The front wheel of an electric bicycle hangs between two fork ends. Design the right one, which carries no brake. The datum is the wheel axle's centre on the end's inner face, 50 mm from the wheel's middle plane, with "up" parallel to the steering axis.

Requirements:
- Take a 10 mm axle from below, clamped by a nut over a washer 20 mm across and 2 mm thick. The wheel must not drop out if the nut works loose.
- Join a hollow oval blade, 25 mm deep and 17 mm wide, whose foot is 38 mm up the blade's axis. That axis lies 5 mm outboard of the datum and leans back 8.9 degrees from the axle.
- Hold a mudguard stay with an M5 screw 27 mm behind and 6 mm above the axle.
- Carry 600 N upward over bumps and 500 N rearward in braking.
- Salt and rain; 20,000 a year.

A thin plate suits the axle nut, but the blade needs a wide foot to weld to. Forging gives both in one piece, in 6061-T6, which welds to the blade.

The plate is 7 mm thick. A slot 10.4 mm wide opens downward. Round the axle, the outer face has a recess 21 mm across and 2 mm deep: the washer sits in it, so a loosened nut must back off 2 mm before the wheel can drop. That leaves 5 mm of metal under the washer.

At the top, a pad 28 x 19 mm and 10 mm high is turned to the blade's 8.9 degrees. It is 1 to 1.5 mm larger than the oval all round, for the weld. Just below it the plate is about 26 mm wide, and braking bends it with 500 N x 28 mm / 789 mm³ = 18 MPa.

The M5 thread for the stay uses the full 7 mm. A 5 mm hole passes through the plate below the pad.

The model, in CadQuery:

```python
"""Fork end right. The origin is the axle's centre in the middle of the plate's thickness, 3.5 mm outboard of the brief's datum; x points forward, y up and z outboard."""

import cadquery as cq
from math import asin, cos, degrees, radians, sin, tan

RAKE = 45
DRAFT = 3
FRONT_SPACING = 100
ARCH_TOP = 292
BLADE_Y = 55
BLADE_FOOT = 38
BLADE_WIDE = (17, 23, 26)
BLADE_TILT = degrees(asin(RAKE / ARCH_TOP))
FORK_END_T, STAY_EYE, NUT_RECESS = 7, (-27, 6), 2


def corner(a, b, c, r):
    """Start, middle and end of the arc of radius r in the corner at b."""
    u, v = (a - b).normalized(), (c - b).normalized()
    half = u.getAngle(v) / 2
    return b + u * (r / tan(half)), b + (u + v).normalized() * (r / sin(half) - r), b + v * (r / tan(half))


def outline(points):
    """A closed wire from corners (x, y, radius)."""
    v = [cq.Vector(x, y, 0) for x, y, r in points]
    path = cq.Workplane("XY")
    for k, (x, y, r) in enumerate(points):
        start, middle, end = corner(v[k - 1], v[k], v[(k + 1) % len(v)], r)
        path = path.lineTo(start.x, start.y) if k else path.moveTo(start.x, start.y)
        path = path.threePointArc((middle.x, middle.y), (end.x, end.y))
    return path.close()


def slab(points, up, down, edge):
    """A forged block: it tapers both ways from the parting at its outline, and has rounded edges."""
    upper, lower = (
        outline(points).extrude(height, taper=DRAFT).faces(">Z").edges().fillet(edge)
        for height in (up, down)
    )
    return upper.union(lower.mirror("XY"))


def on_blade(height):
    return -height * sin(radians(BLADE_TILT)), height * cos(radians(BLADE_TILT))


half, boss = FORK_END_T / 2, BLADE_WIDE[0] / 2 + 1
outboard = BLADE_Y - FRONT_SPACING / 2 - half

slot = [(-14, -2, 2), (-14, -15, 4), (-5.2, -15, 2), (-5.2, 5.05, 5), (5.2, 5.05, 5), (5.2, -15, 2), (14, -15, 4)]
plate = slab([*slot, (14, 8, 20), (4, 33, 4), (-17, 31, 4), (-35, 15, 7), (-35, -2, 7)], half, half, 1)

foot = slab(
    [(-14, BLADE_FOOT - 10, 4), (14, BLADE_FOOT - 10, 4), (14, BLADE_FOOT, 4), (-14, BLADE_FOOT, 4)],
    boss + outboard, boss - outboard, 2,
).rotate((0, 0, 0), (0, 0, 1), BLADE_TILT)

# The washer lies in a recess, which keeps the wheel in if its nut comes loose.
result = (
    plate.union(foot)
    .copyWorkplane(cq.Workplane("XY", origin=(0, 0, half)))
    .circle(10.5)
    .cutBlind(-NUT_RECESS)
    .pushPoints([STAY_EYE, on_blade(20)])
    .hole(5)
)
```
